Each arm of a 400 g toy robot swings on a hub between body and shoulder pod. The child may turn it round without end, and it has to stay where it is left. Measure z outward along the swing axis.

The body's wall lies from z −1.75 to −0.15 and has a 9.2 mm hole. The pod's end wall lies from 0.2 to 1.8 and is about 25 mm across; its opening follows your part. Body and pod are each split on a plane through the axis and close round the hub. Inside the pod, the arm's drum begins at z 3.8.

A rubber pad in the body, 5 mm along the rubbing, 3 mm wide and 3 mm thick, is centred at z −3.6. Its floor lies 8.3 mm from the axis, and it works when squeezed by 0.7 mm. It should give about 60 mN·m, which the hub passes to the pod without prising its halves apart.

Worst loads, one at a time: 67 N across the axis at z 14.5; and 12 N across the fingers with the arm lifted to its stop, where it points nearly along the axis and the push has a lever of 110 mm to the body's inner wall. No wires pass. Make 200,000 a year.

Acetal suits a journal that turns dry in a moulded wall. The hub is one injection moulding, parted along its axis, with a slide for the bore.

A 9 mm journal runs in the 9.2 mm hole. Behind the wall a 12 mm flange, 3.1 mm wide, does two jobs: it keeps the arm from pulling out, and its rim squeezes the pad to 2.3 mm.

In the pod's wall sits a key, 9.4 mm wide along the pod's seam and 16 mm across it. Its long flats lean only 3° from square to the seam, so torque pushes along the seam and hardly wedges the halves apart. A 14.4 mm collar behind the wall overhangs the key by 2.5 mm on each side and holds the pod on. It ends below z 3.4, clear of the drum.

The bore tapers from 3.6 mm and thins the middle. At the body's inner wall the 67 N pull bends the journal with 67 × 16.4 = 1,100 N·mm, which is about 16 MPa. The push on the lifted arm is worse: 12 × 110 = 1,320 N·mm, or about 19 MPa. Acetal yields at some 65 MPa, so the journal holds.

CAD program (build123d, mm):

```python
"""Shoulder hub. A spool that turns in the torso, with a drum for the friction pad and a flat key for the pod"""

import math
from build123d import *

RIB_DRAFT = 0.6  # degrees, on bosses, ribs and bores
SHUT_DRAFT = 3  # degrees, on the key's flats and on the pod's opening round them
HUB_D, HUB_FLANGE, HUB_COLLAR, HUB_KEY = 9, 12, 14.4, (9.4, 16)  # the key is measured along the pod's seam and across it
FRONT = Vector(0, 1, 0)
REAR = Vector(0, -1, 0)
UP = Vector(0, 0, 1)


def tan(degrees):
    return math.tan(math.radians(degrees))


def polar(radius, degrees, centre=(0, 0)):
    return centre[0] + radius * math.cos(math.radians(degrees)), centre[1] + radius * math.sin(math.radians(degrees))


def spot(side, at, h=0.0):
    """The point h over the place on the seam."""
    if side.Z:
        return Vector(*at, 0) + side * h
    return (Vector(at[0], 0, at[1]) if side.Y else Vector(0, *at)) + side * h


def rectangle(a0, a1, z0, z1, r=0):
    return [(a0, z0, r), (a1, z0, r), (a1, z1, r), (a0, z1, r)]


def outline(corners):
    """A closed wire through (point, corner radius)."""
    ends = []
    for (before, _), (p, r), (after, _) in zip(corners[-1:] + corners, corners, corners[1:] + corners[:1]):
        u, v = (before - p).normalized(), (after - p).normalized()
        half = math.radians(u.get_angle(v)) / 2
        ends.append((p + u * (r / math.tan(half)), p + (u + v).normalized() * (r / math.sin(half) - r),
                     p + v * (r / math.tan(half))) if r else (p, None, p))
    edges = []
    for (a, middle, b), following in zip(ends, ends[1:] + ends[:1]):
        edges += [Edge.make_three_point_arc(a, middle, b)] if middle is not None else []
        edges += [Edge.make_line(b, following[0])] if (b - following[0]).length > 1e-6 else []
    return Wire(edges)


def slab(side, corners, start, end, draft=RIB_DRAFT, grow=0.0, true_at=None):
    """A prism on (a, z, corner radius) that narrows from the height start to the height end. The outline, grown by grow, is true at start or at true_at."""
    plane = Plane(spot(side, (0, 0), start), z_dir=side * math.copysign(1, end - start))
    flat = [(Vector(*tuple(plane.to_local_coords(spot(side, c[:2], start)))[:2]), c[2] if len(c) > 2 else 0) for c in corners]
    if sum(p.cross(q).Z for (p, _), (q, _) in zip(flat, flat[1:] + flat[:1])) < 0:
        flat.reverse()
    grow += 0 if true_at is None else abs(true_at - start) * tan(draft)
    normals = [(q - p).normalized().cross(UP) for (p, _), (q, _) in zip(flat, flat[1:] + flat[:1])]
    flat = [(p + (m + n) * (grow / (1 + m.dot(n))), r and max(r + math.copysign(1, m.cross(n).Z) * grow, 0.4))
            for (p, r), m, n in zip(flat, normals[-1:] + normals, normals)]
    face, way = Face(outline(flat)), UP * abs(end - start)
    return (Solid.extrude_taper(face, way, draft) if draft else Solid.extrude(face, way)).moved(plane.location)


def post(side, at, d, start, end, draft=RIB_DRAFT):
    """A round boss or hole of diameter d at the height start, which widens toward the height end."""
    plane = Plane(spot(side, at, start), x_dir=spot(side, polar(1, 73)), z_dir=side * math.copysign(1, end - start))
    length = abs(end - start)
    return Solid.make_cone(d / 2, d / 2 + length * tan(draft), length, plane) if draft else Solid.make_cylinder(d / 2, length, plane)


def turned(side, at, profile, toward=None):
    """A body of revolution about the place, from (radius, height, corner radius)."""
    way = toward or spot(side, polar(1, 73))
    face = Face(outline([(spot(side, at, p[1]) + way * p[0], p[2] if len(p) > 2 else 0) for p in profile]))
    return Solid.revolve(face, 360, Axis(spot(side, at), side))


def hub_bore(reach):
    return post(UP, (0, 0), 3.6, 4, -reach)


def hub_key(side, start, end, grow=0.0):
    """Half of the key. Its flats stand all but square to the pod's seam, so that torque doesn't prise the halves apart."""
    return slab(side, rectangle(-HUB_KEY[0] / 2, HUB_KEY[0] / 2, start, end), -grow, HUB_KEY[1] / 2 + grow, SHUT_DRAFT, grow, 0)


r, flange, collar, reach = HUB_D / 2, HUB_FLANGE / 2, HUB_COLLAR / 2, math.hypot(*HUB_KEY) / 2 + 0.2
with BuildPart() as part:
    add([hub_key(side, -1, 4) for side in (FRONT, REAR)])
    add(turned(UP, (0, 0), [(0, -0.15), (reach, 0.15), (reach, 2.5), (0, 2.8)]), mode=Mode.INTERSECT)
    with BuildSketch(Plane.XZ):
        Polygon((0, -5.35), (flange, -5.1), (flange, -2), (r, -1.85), (r, 1.95), (collar, 2.1), (collar, 3.1), (0, 3.35), align=None)
    revolve(axis=Axis.Z)
    add(hub_bore(6), mode=Mode.SUBTRACT)

result = part.part
```
